Design the box of the bottom drawer in a tool bench, without its front panel; 10,000 a year. It holds 50 kg, spread, in items up to 130 mm high. A stiffener is added under its floor.

Datum: the front panel's rear face and the floor's underside. The panel is welded on there. The slide brackets stand 516 mm apart. Slides need 12.7 to 13.5 mm a side after painting (80 microns on each surface). There are two a side, 53 mm high and 450 mm long, starting 18.8 mm back, centred 32 and 90 mm up, with 4 mm rivets 50.8 and 402.8 mm back.

A lock finger reaches 10.5 mm out from one bracket, on either side depending on the bank. Its rear face is 82.8 mm back. Its underside is 146 mm up when open and 128 mm when locked. It must then hold the drawer against 300 N. Room above the datum: 180 mm.

Side space sets the width. At 489.6 mm the box leaves 13.2 mm a side bare and 13.04 mm painted, near the middle of the slides' range. Depth is 470 mm, which takes in the slides' rear ends at 468.8 mm. Height is 159 mm, which clears the 130 mm items.

The box is one blank of 1.2 mm DC01. Sides and back fold up from the floor, tabs lap round the back for spot welds, and a low lip and two tabs take the front panel. The rims of sides and back are hemmed, so hands reaching over them meet a folded edge.

For the lock, a hood is pressed 9 mm out of each side, open to the front. It sits 3 mm behind the finger and laps it by 6.3 mm. Its top is at 145.5 mm, just under the raised finger, and its lower edge clears the upper slide by 2 mm. With a hood on both sides, one body suits every bank.

At 10,000 a year, piercing, forming and blanking from coil pays; the brake does the folds.

The part in CadQuery (millimetres):

```python
"""Deep body."""

import cadquery as cq

TUBE_FACE = 40
BAY_W = 518
BANK_PITCH = BAY_W + TUBE_FACE
SHEET = 1.2  # thickness of the blank
SLIDE_Y = 20
SLIDE_W = 13.2  # side space: the slide floats from 12.7 to 13.5, and two coats of powder leave about the middle of that
DRAWER_HOLES = [32, 384]
CARRIER_PROUD = 1
CARRIER_W = TUBE_FACE + 2 * CARRIER_PROUD
SLIDE_SPAN = BANK_PITCH - CARRIER_W
RIVET_HOLE = 4.2
BOX_W = SLIDE_SPAN - 2 * SLIDE_W
BOX_D = 470
DEEP_H = 159
RELIEF = 4
TAB_W, TAB_LOW, TAB_TOP, TAB_GAP = 16, 19, 12, 0.2  # spot-welded corner tabs
HEM_R, HEM_L = SHEET / 2, 6
DEEP_SLIDES = [32, 90]
BAR_T = 4
BAR_Y = 80
CATCH_L, CATCH_W, CATCH_H, CATCH_DROP, CATCH_PLAY = 27, 16, 9, 27, 3  # a hood pressed out of each drawer side, open to the front
CATCH_Y = BAR_Y + BAR_T + CATCH_PLAY - SHEET


def folded(plane, width, left, right, t):
    """Section of a sheet folded up at both ends, by its outside sizes; the inside radius is one thickness."""
    return (
        plane.moveTo(0, left)
        .lineTo(0, 2 * t)
        .tangentArcPoint((2 * t, 0), relative=False)
        .lineTo(width - 2 * t, 0)
        .tangentArcPoint((width, 2 * t), relative=False)
        .lineTo(width, right)
        .lineTo(width - t, right)
        .lineTo(width - t, 2 * t)
        .tangentArcPoint((width - 2 * t, t), relative=False)
        .lineTo(2 * t, t)
        .tangentArcPoint((t, 2 * t), relative=False)
        .lineTo(t, left)
        .close()
    )


def hem(plane, outside, height):
    """Section of a rim folded inward over a wall whose outer face is at `outside`."""
    r = HEM_R + SHEET
    return (
        plane.moveTo(outside, height - r)
        .threePointArc((outside - r, height), (outside - 2 * r, height - r))
        .lineTo(outside - 2 * r, height - r - HEM_L)
        .lineTo(outside - 2 * r + SHEET, height - r - HEM_L)
        .lineTo(outside - 2 * r + SHEET, height - r)
        .threePointArc((outside - r, height - SHEET), (outside - SHEET, height - r))
        .close()
    )


height = DEEP_H
slides = DEEP_SLIDES

t, side, back, wall = SHEET, BOX_W / 2, BOX_D - SHEET - TAB_GAP, height - HEM_R - SHEET

# floor and sides
across = cq.Workplane("XZ", origin=(-side, RELIEF, 0))
body = folded(across, BOX_W, wall, wall, t).extrude(-(back - 2 * RELIEF))
side_hem = hem(cq.Workplane("XZ", origin=(0, RELIEF, 0)), side, height).extrude(-(back - 2 * RELIEF))
body = body.union(side_hem).union(side_hem.mirror("YZ"))

# front lip and back
lengthwise = folded(cq.Workplane("YZ"), back, TAB_W, wall, t).extrude(side - RELIEF, both=True)
back_hem = hem(cq.Workplane("YZ"), back, height).extrude(side - RELIEF, both=True)
body = body.union(lengthwise).union(back_hem)

# corner tabs
tab_plane = cq.Plane(origin=(side, 0, TAB_LOW), xDir=(0, 1, 0), normal=(0, 0, 1))
tabs = folded(cq.Workplane(tab_plane), BOX_D, TAB_W, TAB_W, t).extrude(height - TAB_LOW - TAB_TOP)
body = body.union(tabs).union(tabs.mirror("YZ"))

# rivet holes for the slides
holes = (
    cq.Workplane("YZ")
    .pushPoints([(SLIDE_Y + y - t, z) for y in DRAWER_HOLES for z in slides])
    .circle(RIVET_HOLE / 2)
    .extrude(side + t, both=True)
)
body = body.cut(holes)

# the lock's catch
catch_plane = cq.Plane(origin=(side, CATCH_Y, height - CATCH_DROP), xDir=(0, 0, 1), normal=(0, 1, 0))
hood = cq.Workplane(catch_plane).wedge(
    CATCH_L, CATCH_H, CATCH_W, CATCH_H, 0, CATCH_L - CATCH_H, 0, centered=(True, False, False)
)
hollow = hood.translate((-t, 0, 0))
body = body.union(hood).union(hood.mirror("YZ"))
body = body.cut(hollow).cut(hollow.mirror("YZ"))

result = body
```
